- Covers a force sensor, holds a camera and keeps oil out, at the end of a massage robot's arm.
- Datum: the tool mounting face; distances run down the head's axis.
- Above: a 63 mm spigot, 6.5 mm high, under a 68 mm shoulder, which has a notch 4 mm across and 2 mm deep, 33.7 mm off axis, on the side away from the camera.
- Sensor: 70 mm across, from 0 to 26.5 mm. Its top face presses a 63 × 3 mm O-ring, which needs a 2.4 mm gap.
- Below the sensor: a coupling 76 mm across that moves with the measured force. Nothing may touch it.
- Lower ring: 85.5 mm plug with a 78 mm bore, from 46 to 71 mm, six radial M3 threads at 51 mm.
- Camera: 32 × 12 × 8 mm, with two 8 mm lenses 20 mm apart along the axis, 2 mm proud. It looks square outward at 29 mm.
- Load: hands and knocks only.
- 200 a year.

Because the sensor must feel only the treatment head, the shell hangs from the robot side. Its upper lip is 4.1 mm thick: in the 6.5 mm beside the spigot that leaves the 2.4 mm which squeezes the O-ring by a fifth. The sensor's own screws thus clamp the shell, and the O-ring seals it.

The camera's pocket opens inward and its lens holes outward, so a mould would need slides inside and out. At 200 a year I print it in PA12 and paint it.

The shell widens from 78 to 93 mm. Its 86 mm bore stays 5 mm clear of the coupling all round; the lower ring takes up 4 mm of that, and leaves 1 mm. The wall is 3.5 mm at the screws.

A faceted bump holds the camera, which goes in from inside behind a 2 mm face with two 8.6 mm lens holes. It is glued in, with a closed bead round each lens, because oil would pass the 0.3 mm gap there. A 3.5 mm peg on the top edge enters the notch, so the camera always points the same way.

CAD program (CadQuery, mm):

```python
"""Head shell. The tool mounting face is at z = -89 and z points up, so distances down the head run toward -z. The camera looks along +x."""

import cadquery as cq

CLEAR = {3: 3.4, 4: 4.5, 5: 5.5, 6: 6.6, 8: 9}
SUNK_HEAD = {3: 6.8, 4: 9, 8: 18}  # countersinks for ISO 10642
LEAD_IN = 0.5
CUSHION_CORD = 3
ISO_D = 63
ISO_H = 6.5
FLANGE_Z = -89
SHELL_TOP_D, SHELL_D, SHELL_END, SHELL_BORE, SHELL_SCREW_Z = 78, 93, -160, 86, -140
SEAM_Z, SEAM_W, SEAM_DEEP = -151, 1.2, 0.6  # the groove round the shell, above its rim
CAMERA_X, CAMERA_Z, LENS_D, LENS_PITCH = 52, -118, 8, 20
NOTCH_X, NOTCH_D, NOTCH_DEEP = -33.7, 4, 2  # it clocks the shell, and so the camera

SHELL_TOP = FLANGE_Z + ISO_H
SHELL_SEAT = FLANGE_Z + 0.8 * CUSHION_CORD


def turned(corners):
    """A body turned about z, from corners (diameter, z)."""
    return (
        cq.Workplane("XZ")
        .polyline([(d / 2, z) for d, z in corners])
        .close()
        .revolve(360, (0, 0, 0), (0, 1, 0))
    )


def shell_body(more=0):
    top_r, r = (SHELL_TOP_D + more) / 2, (SHELL_D + more) / 2
    shoulder_z = SHELL_SCREW_Z + 8
    section = (
        cq.Sketch()
        .polygon([
            (0, SHELL_TOP),
            (top_r, SHELL_TOP),
            (r, shoulder_z),
            (r, SHELL_END + LEAD_IN),
            (r - LEAD_IN, SHELL_END),
            (0, SHELL_END),
            (0, SHELL_TOP),
        ])
        .vertices(cq.selectors.NearestToPointSelector((top_r, SHELL_TOP, 0)))
        .fillet(3)
        .reset()
        .vertices(cq.selectors.NearestToPointSelector((r, shoulder_z, 0)))
        .fillet(60)
        .reset()
    )
    return cq.Workplane("XZ").placeSketch(section).revolve(360, (0, 0, 0), (0, 1, 0))


def camera_plane(x=0):
    """A workplane across the camera's axis, x from its front."""
    return cq.Workplane("YZ", origin=(CAMERA_X + x, 0, CAMERA_Z))


# the raised oval beside the camera
oval = (
    cq.Workplane("YZ", origin=(0, 0, -112))
    .ellipse(17, 22)
    .extrude(SHELL_D)
    .rotate((0, 0, 0), (0, 0, 1), -60)
)
shield = shell_body(3.5).intersect(oval)

# the groove round the shell
seam = turned([
    (SHELL_D - 2 * SEAM_DEEP, SEAM_Z),
    (SHELL_D + 1, SEAM_Z),
    (SHELL_D + 1, SEAM_Z - SEAM_W),
    (SHELL_D - 2 * SEAM_DEEP, SEAM_Z - SEAM_W),
])

# the camera housing
housing = (
    camera_plane(-18)
    .placeSketch(
        cq.Sketch().rect(38, 66).vertices().fillet(14),
        cq.Sketch().rect(22, 46).vertices().fillet(9).moved(cq.Location(cq.Vector(0, 0, 18))),
    )
    .loft(ruled=True)
)

bore = turned([
    (0, SHELL_TOP),
    (ISO_D + 0.5, SHELL_TOP),
    (ISO_D + 0.5, SHELL_SEAT),
    (SHELL_TOP_D - 4, SHELL_SEAT),
    (SHELL_BORE, SHELL_SCREW_Z + 14),
    (SHELL_BORE, SHELL_END),
    (0, SHELL_END),
])

notch_pin = (
    cq.Workplane("XY", origin=(NOTCH_X, 0, SHELL_TOP))
    .circle((NOTCH_D - 0.5) / 2)
    .extrude(NOTCH_DEEP - 0.5)
)

camera_pocket = camera_plane(-20).rect(12.6, 32.6).extrude(18)
lenses = (
    camera_plane()
    .pushPoints([(0, -LENS_PITCH / 2), (0, LENS_PITCH / 2)])
    .circle((LENS_D + 0.6) / 2)
    .extrude(-3)
)

shell = (
    shell_body()
    .union(shield)
    .cut(seam)
    .union(housing)
    .cut(bore)
    .union(notch_pin)
    .cut(camera_pocket)
    .cut(lenses)
)

# countersunk screw holes round the shell
hole_r, sink_r = CLEAR[3] / 2, SUNK_HEAD[3] / 2
screw_hole = (
    cq.Workplane("XZ", origin=(SHELL_D / 2, 0, SHELL_SCREW_Z))
    .polyline([(0.2, 0), (0.2, sink_r + 0.2), (hole_r - sink_r, hole_r), (-6, hole_r), (-6, 0)])
    .close()
    .revolve(360, (0, 0, 0), (1, 0, 0))
)
for angle in range(30, 360, 60):
    shell = shell.cut(screw_hole.rotate((0, 0, 0), (0, 0, 1), angle))

result = shell
```
